The marking head hangs below the vertical carriage, and this part carries it. Take the centre of the carriage's table as datum, with x downward and y toward the work.

- Table: 138 mm along x and 118 mm wide. M6 threads at x 0 and 38.1, y ±38.1. Two 5 mm dowels at x 19, y ±19, stand 8 mm out.
- Head block: stands on the opposite side, from x 72.4 to 174 and y 19 to 57. It has M8 threads at x 95.2 and 151.2, and dowel holes for 5 mm at x 111.2 and 135.2, all at y 38.
- The axis's cover lies 13 mm behind the table's face, so nothing may stick out far at the back.
- Load: 5 kg at the head's tip, at x 123 and y 173, and 50 N of recoil there along -y.
- Everything here moves, so weight counts.

Table and head lie on opposite sides and overlap in neither length nor screws, so one flat plate joins them. I mill it from 6061, 203 x 114 x 19 mm.

The thickness comes from the screws. The head's M8 screws enter from the table side and the table's M6 screws from the head side, each sunk 9 mm, which leaves 10 mm under every head and nothing standing out toward the cover.

Five kilograms at the tip and the recoil turn the plate the same way, with 49 N x 0.173 m + 50 N x 0.104 m = 13.7 N m. Even if the screws' friction gave nothing, the two table dowels, 38 mm apart, would carry at most about 390 N each with the direct loads, or 20 MPa in shear. They also put the head back in place after service.

The head needs only a 38 mm strip at the lower end, so I cut the free corner off at 45 degrees over 76 mm. That saves 0.15 kg.

The model, in CadQuery:

```python
"""Tool plate."""

import cadquery as cq

CLEARANCE = {3: 3.4, 4: 4.5, 5: 5.5, 6: 6.6, 8: 9, 10: 11}
COUNTERBORE = {3: 6, 4: 8, 5: 9.5, 6: 11, 8: 14}
LEAD_IN, DOWEL_GRIP, DOWEL_PLAY = 0.4, 0.02, 0.03


def pressed(d):
    """Reamed under size, so that the dowel stays in this piece."""
    return d - DOWEL_GRIP


def slipped(d):
    """Reamed over size, so that this piece goes over its dowel by hand."""
    return d + DOWEL_PLAY


def grid(xs, ys):
    return [(x, y) for x in xs for y in ys]


def pair(half, middle=0):
    return [middle - half, middle + half]


BASE_W = 114
TABLE_PITCH = 38.1
TOOL_PLATE_H, TOOL_PLATE_T, TOOL_PLATE_TOP = 203, 19, 29
HEAD_H = 101.6
HEAD_T = 38
HEAD_DROP = TOOL_PLATE_H - TOOL_PLATE_TOP - HEAD_H / 2
HEAD_Y = (BASE_W - HEAD_T) / 2
TABLE_SCREWS = grid([0, TABLE_PITCH], pair(TABLE_PITCH))
TABLE_DOWELS = grid([19], pair(19))
HEAD_SCREWS = grid(pair(28, HEAD_DROP), [HEAD_Y])
HEAD_DOWELS = grid(pair(12, HEAD_DROP), [HEAD_Y])

BOTTOM = cq.Workplane("XY")
TOP = cq.Workplane("XY", origin=(0, 0, TOOL_PLATE_T))

plate = (
    cq.Workplane("XY")
    .center(TOOL_PLATE_H / 2 - TOOL_PLATE_TOP, 0)
    .box(TOOL_PLATE_H, BASE_W, TOOL_PLATE_T, centered=(True, True, False))
    .edges("|Z and >X and <Y")
    .chamfer(BASE_W - HEAD_T)
)

# Dowel holes, while theirs are the only round edges on each face
plate = (
    plate.copyWorkplane(BOTTOM)
    .pushPoints(TABLE_DOWELS)
    .circle(slipped(5) / 2)
    .cutBlind(9)
    .faces("<Z").edges("%CIRCLE")
    .chamfer(LEAD_IN)
)
plate = (
    plate.copyWorkplane(TOP)
    .pushPoints(HEAD_DOWELS)
    .circle(pressed(5) / 2)
    .cutBlind(-8)
    .faces(">Z").edges("%CIRCLE")
    .chamfer(LEAD_IN)
)

# Table screws, with their heads in the top
plate = (
    plate.copyWorkplane(TOP)
    .pushPoints(TABLE_SCREWS)
    .cboreHole(CLEARANCE[6], COUNTERBORE[6], 9)
)

# Head screws, with their heads in the bottom
plate = (
    plate.copyWorkplane(BOTTOM)
    .pushPoints(HEAD_SCREWS)
    .circle(CLEARANCE[8] / 2)
    .cutBlind(TOOL_PLATE_T)
    .copyWorkplane(BOTTOM)
    .pushPoints(HEAD_SCREWS)
    .circle(COUNTERBORE[8] / 2)
    .cutBlind(9)
)

result = plate
```
